Turning a knob on a robotic mower rotates a helical cam, and this lever passes the cam's rise to the link that carries the cutting deck. Take the lever's pivot as the datum: a 4.96 mm cross pin, held by drafted ears whose facing sides lie, at the pin's height, at x 26.13 and 34.77. The cam turns about an upright axis at x 0, 57 mm ahead; its thread is 4.5 mm thick, has a radius of 23 mm, and moves from 11.7 mm below to 7 mm above the pivot's height. The link's plate rests on the lever from above, 14 to 31 mm ahead and 1.5 mm below the pivot, and must be free to lift off. The link's side arm begins at x 39.2. At the cam the deck's weight comes to 14 N; allow three times that for shocks. It works in a dry space, and 30,000 are needed yearly.

The cam must drive the lever both ways, while the link is only carried. So two fingers straddle the cam's thread, with 0.45 mm of play on each side for the helix's slope and the lever's tilt, and the arm has an open top on which the link lies.

The upper finger rests on the cam and carries the deck, so it is 6.5 mm thick; the lower one only follows, and is 4 mm. Both reach in to x 17.5, which gives 5.5 mm of overlap with the thread. The thicker finger is cored to keep its wall even. At 42 N it bends with about 0.35 N m, or 13 MPa.

The arm is 4 mm thick and deepens to 11.5 mm under the link. Its hub is 7.3 mm long in the 8.6 mm gap, which keeps it upright, and its bore is 5.2 mm, so it turns easily. PA6-GF30, moulded flat, gives all this in one piece.

CAD program (FreeCAD, mm):

```python
"""Height lever. Its fingers straddle the cam. The lower link lies on its arm, and is free to lift off."""

import math
import FreeCAD as App
import Part
from FreeCAD import Vector

SIDES = (-1, 1)
WALL = 3  # thickness of the link's plate, whose middle lies level with the pivot
PIN_DRAFT = math.tan(math.radians(0.6))  # bosses, ribs and bores
KNOB_Y = -206
PIVOT_Y = -263
LINK_WEB = (14, 31)
LEVER_BORE = 5.2
CAM_T = 4.5
LEVER_HUB, LEVER_X, FINGER_D, FINGER_PLAY, FINGER_X = (26.8, 34.1), (28.5, 32.5), (4, 6.5), 0.45, 17.5  # the upper finger carries the deck


def outline(corners, x):
    """A closed outline at x through corners (y, z, radius)."""
    points = [Vector(x, c[0], c[1]) for c in corners]
    radii = [c[2] if len(c) > 2 else 0 for c in corners]
    turns = []
    for k, tip in enumerate(points):
        come = (tip - points[k - 1]).normalize()
        go = (points[(k + 1) % len(points)] - tip).normalize()
        bend, radius = come.getAngle(go), radii[k]
        run = radius * math.tan(bend / 2)
        middle = tip + (go - come).normalize() * (radius / math.cos(bend / 2) - radius)
        turns.append((tip - come * run, middle, tip + go * run, radius))
    edges = []
    for (start, middle, end, radius), following in zip(turns, turns[1:] + turns[:1]):
        if radius:
            edges.append(Part.Arc(start, middle, end).toShape())
        edges.append(Part.LineSegment(end, following[0]).toShape())
    return Part.Wire(edges)


def rod(y, z, *levels):
    """A round along x through levels (x, diameter)."""
    profile = [(levels[0][0], 0), *levels, (levels[-1][0], 0), (levels[0][0], 0)]
    section = Part.Face(Part.makePolygon([Vector(x, y + d / 2, z) for x, d in profile]))
    return section.revolve(Vector(0, y, z), Vector(1, 0, 0), 360)


def boss(y, z, tip, root, d):
    """A round that has d at its tip and grows toward its root."""
    return rod(y, z, (tip, d), (root, d + 2 * PIN_DRAFT * abs(root - tip)))


def pilot(y, z, mouth, end, d):
    """A cored hole with a lead-in, d at its mouth."""
    way = math.copysign(1, end - mouth)
    return rod(y, z, (mouth - way * 0.2, d + 1.2), (mouth + way * 0.4, d), (end, d - 2 * PIN_DRAFT * abs(end - mouth)))


def finger_core():
    """The cored hole of the upper finger."""
    return pilot(KNOB_Y - PIVOT_Y, (CAM_T + FINGER_D[1]) / 2 + FINGER_PLAY, LEVER_X[1], FINGER_X + 2.5, 3)


reach, web = KNOB_Y - PIVOT_Y, WALL / 2
side = [(-6, -6, 5.5), (8, -6), (22, -13, 6), (40, -13, 10), (reach + 5, -7.5, 4), (reach + 5, 10.5, 4), (reach - 6, 10.5, 3), (LINK_WEB[1] + 6, -web), (11, -web, 1), (8, 6, 2), (-6, 6, 5.5)]
arm = Part.Face(outline(side, LEVER_X[0])).extrude(Vector(LEVER_X[1] - LEVER_X[0], 0, 0))
hub = rod(0, 0, (LEVER_HUB[0], 10), (LEVER_X[0], 10.1), (LEVER_X[1], 10.1), (LEVER_HUB[1], 10))
fingers = [boss(reach, way * ((CAM_T + d) / 2 + FINGER_PLAY), FINGER_X, LEVER_X[0] + 1, d) for way, d in zip(SIDES, FINGER_D)]
lever = arm.multiFuse([hub, *fingers]).removeSplitter()

bore = Part.makeCylinder(LEVER_BORE / 2, 20, Vector(20, 0, 0), Vector(1, 0, 0))
lever = lever.cut(bore).cut(finger_core()).removeSplitter()

result = lever
Part.show(result)
```
